In a motor's stator, two coil sides that may belong to different phases share each of 36 slots, 10° apart, and this part keeps them apart with up to 300 V between them. Inside its liner a slot is 6.2 mm wide; the inner side's wires reach out to 64.1 mm from the axis and the outer side's begin at 66.9 mm, over a stack 296 mm long whose liners overhang it by 2.5 mm at each end. Beyond the stack the coils cross in the same two layers, which must stay apart there too, with the neighbouring slots' pieces helping; the winding reaches about 110 °C, and 108,000 pieces go in endwise each year.

There are 2.8 mm between the layers, so a flat strip of 0.3 mm PET film fits easily at a radius of 65.5 mm. It is 6.2 mm wide, the slot's full clear width, so no wire can slip past its edge.

Outside the stack the strip widens into a tab at each end. At 65.5 mm the slots are 11.4 mm apart, so tabs 11 mm wide nearly touch, and all 36 form a band between the two layers of crossing wires. The tabs begin 3 mm beyond the stack, just past the liner's overhang, and end at 20 mm.

The tabs are wider than the slot, but film this thin curls to pass through and springs flat again. That is also why I leave the piece flat: one stroke of a steel-rule die makes it, with no forming.

The model, in CadQuery:

```python
"""Phase separator. A strip across the slot, between its two coil sides, with a tab at each end; z = 0 is the stack's front face."""

import cadquery as cq

STACK_L = 296
SLOT_W = 6.8
FILM = 0.3
TAB_W, TAB_FROM, TAB_TO = 11, 3, 20  # the separators' wide ends form a band between the two layers of each end winding

tab_y = (STACK_L + TAB_FROM + TAB_TO) / 2

strip = (
    cq.Workplane("YZ", origin=(0, 0, STACK_L / 2))
    .rect(SLOT_W - 2 * FILM, STACK_L + 2 * TAB_TO)
    .extrude(FILM / 2, both=True)
)
tabs = (
    cq.Workplane("YZ", origin=(0, 0, STACK_L / 2))
    .pushPoints([(0, -tab_y), (0, tab_y)])
    .rect(TAB_W, TAB_TO - TAB_FROM)
    .extrude(FILM / 2, both=True)
)

result = strip.union(tabs)
```
